We need the back wall of a vehicle's electrical cabinet, 200 a year. A fork carriage parks through its lower part. Positions are x from the middle and z from the floor.

- Sheet shell: inside faces at x = ±447 and z = 738, upper corners bevelled 46 mm outside, which is 44.8 mm inside. Six M5 screws from behind hold it, at (±433, 190), (±433, 660) and (±300, 724).
- Decks: 5 mm thick, underside at z = 145, level with the top of the chassis walls under the back wall. They end 0.5 mm behind the back wall.
- Carriage, with the motors on its forks: needs x = ±251 free up to z = 300. The chassis walls beside its way have their inner faces at x = ±320.
- Battery shelf: steel, underside at z = 310, meets the front face and carries 25 kg.
- Power panel on the front: aluminium, about 8 kg, M6 at x = -395 and 6, z = 333 and 648. Its drives must shed heat.
- Brake resistor: M4 at (-246, 698) and (-94, 698).
- Camera at (0, 690): two M3 at x = ±22.5 and a lead.
- Antennas: M12 × 1 studs at (±422, 367), without nuts.
- Safety pad on the rear: lead at (29, 430).

The wall closes the cabinet, stiffens the shelf and takes heat from the drives. One flat plate does all three: 6 mm S235, laser-cut and welded to the shelf. Six millimetres also give M6 and M4 screws enough thread, so panel and resistor need no nuts behind the wall.

The outline stays 0.5 mm inside the shell, and 0.8 mm at the bevels, so the shell slides over it. The lower edge is at z = 146, 1 mm above the decks' underside.

The opening is 640 mm wide, flush with the chassis walls, so no edge stands in the carriage's way. It ends at z = 310, 10 mm above the motors and level with the shelf's underside, so the shelf backs the plate along the opening's upper edge. The corners there have a 5 mm radius.

The shell's holes are 6.6 mm for M5 screws, because a welded shell never matches exactly. The antennas screw into M12 × 1 threads; camera and pad lead get plain holes.

The model, in build123d:

```python
"""Bulkhead."""

import math
from functools import cache
from build123d import *

DECK_TOP, DECK_T = 150, 5
DECK_Z = DECK_TOP - DECK_T
CAB_X = 449
SLOT_X = 320
CAB_TOP = 740
CAB_CHAMFER = 46
COVER_T = 2
CAMERA_HOLE_X = 22.5
ANTENNA_X, ANTENNA_Z = 422, 367
PAD_LEAD = (29, 430)
SHELF_Z = 310
FRAME_T = 6
TAB_IN = 14
SHELL_SCREWS = [(s * (CAB_X - COVER_T - TAB_IN), z, s * -90) for s in (-1, 1) for z in (190, 660)] + [(x, CAB_TOP - COVER_T - TAB_IN, 0) for x in (-300, 300)]
PANEL_SCREWS = [(x, z) for x in (-395, 6) for z in (333, 648)]
RESISTOR, RESISTOR_EAR, BACK_CAMERA_Z = (-170, 698), 76, 690
CLEAR = {3: 3.4, 4: 4.5, 5: 5.5, 6: 6.6, 8: 9, 10: 11}
SIDES = (-1, 1)
CUT = Mode.SUBTRACT


def polygon(points):
    """A face through (x, y) or (x, y, corner radius)."""
    area = sum(a[0] * b[1] - b[0] * a[1] for a, b in zip(points, points[1:] + points[:1]))
    points = points if area > 0 else points[::-1]
    face = Face(Wire.make_polygon([p[:2] for p in points]))
    for p in points:
        if len(p) > 2:
            face = face.fillet_2d(p[2], [min(face.vertices(), key=lambda v: math.hypot(v.X - p[0], v.Y - p[1]))])
    return face


def mirrored(half):
    """An outline that is symmetric about x = 0, from its right half."""
    return half + [(-p[0], *p[1:]) for p in reversed(half)]


def outline(points, mode=Mode.ADD):
    add(polygon(points), mode=mode)


def holes(d, points):
    with Locations(*points):
        Circle(d / 2, mode=CUT)


@cache
def make_bulkhead():
    """The cabinet's back; the carriage parks in the opening under the shelf. Drawn lying flat: y is the height above the floor, and z goes from the rear face (0) to the front face."""
    x, top = CAB_X - COVER_T - 0.5, CAB_TOP - COVER_T - 0.5
    with BuildPart() as part:
        with BuildSketch():
            outline(mirrored([(SLOT_X, SHELF_Z, 5), (SLOT_X, DECK_Z + 1), (x, DECK_Z + 1), (x, top - CAB_CHAMFER + 1), (x - CAB_CHAMFER + 1, top)]))
            holes(6.6, [p[:2] for p in SHELL_SCREWS])
            holes(6, PANEL_SCREWS)
            holes(4, [(RESISTOR[0] + s * RESISTOR_EAR, RESISTOR[1]) for s in SIDES])
            holes(8, [PAD_LEAD])
            holes(CLEAR[3], [(s * CAMERA_HOLE_X, BACK_CAMERA_Z) for s in SIDES])
            holes(14, [(0, BACK_CAMERA_Z)])
            holes(12, [(s * ANTENNA_X, ANTENNA_Z) for s in SIDES])
        extrude(amount=FRAME_T)
    return part.part


result = make_bulkhead()
```
